Job: lead the suspension's load from the base plate into the side frames of a driverless carrier.

Two pivot blocks hang under the 3 mm base, 62 mm to the left and right of the centreline. In the worst case each pushes up with about 710 N. The upright side frames are 3 mm sheet with their inner faces 143 mm from the centreline. Base, frames and this piece are joined permanently in one jig, so the piece has to find its own place between the frames. The blocks are screwed on later.

Take the base's top as zero height. Cables cross overhead from 41.5 mm up. Along the robot, the blocks' screws come through the base 28 mm ahead of and behind the blocks' middle, with heads 10 mm across, and a dowel ends flush with the base 9 mm behind the middle. Keep clear of all three. Indoors, dry; 200 a year.

Treat the piece as a beam between the frames, with a force 62 mm out on each side. The bending moment between the forces is 710 x (143 − 62) = 57,500 N mm. An upright strip 3 mm thick and 40 mm high has a section modulus of 3 x 40² / 6 = 800 mm³, which gives 72 MPa. That is under a third of S235's yield, without counting the base that is welded to it. At 25 mm high it would be 184 MPa. The 40 mm also stays below the cables at 41.5.

It is a flat laser-cut blank of 3 mm S235, the same sheet as its neighbours, so it welds easily. The strip is 286 mm long and fits between the frames. A tab 20 mm high reaches 2.5 mm further at each end, into a slot of the 3 mm frame, and sets height and position in the jig. The tab stops short of the frame's outer face, which leaves room for a plug weld. At only 3 mm thick, the web stands easily between screw heads and dowel.

The model, in OpenSCAD:

```openscad
// Pivot web. Stands on the base over the pivot blocks, and leads their load into the frames.
//
// Drawn lying flat: x runs across the robot from its centreline, y is the height above the floor, with the base's top at 105, and z is the thickness.

$fn = 96;

plate = 3;
base_z = 102;
base_top = base_z + plate;
frame_x = 143;
tab_deep = 2.5;
tab_l = 20;
web_tab_z = 125;
pivot_web_h = 40;

module window(centre, w, h) {
    translate(centre)
        square([w, h], center = true);
}

module span(u0, u1, v0, v1) {
    window([(u0 + u1) / 2, (v0 + v1) / 2], abs(u1 - u0), abs(v1 - v0));
}

module web() {
    linear_extrude(height = plate)
        union() {
            span(-frame_x, frame_x, base_top, base_top + pivot_web_h);
            window([0, web_tab_z], 2 * (frame_x + tab_deep), tab_l);
        }
}

web();
```
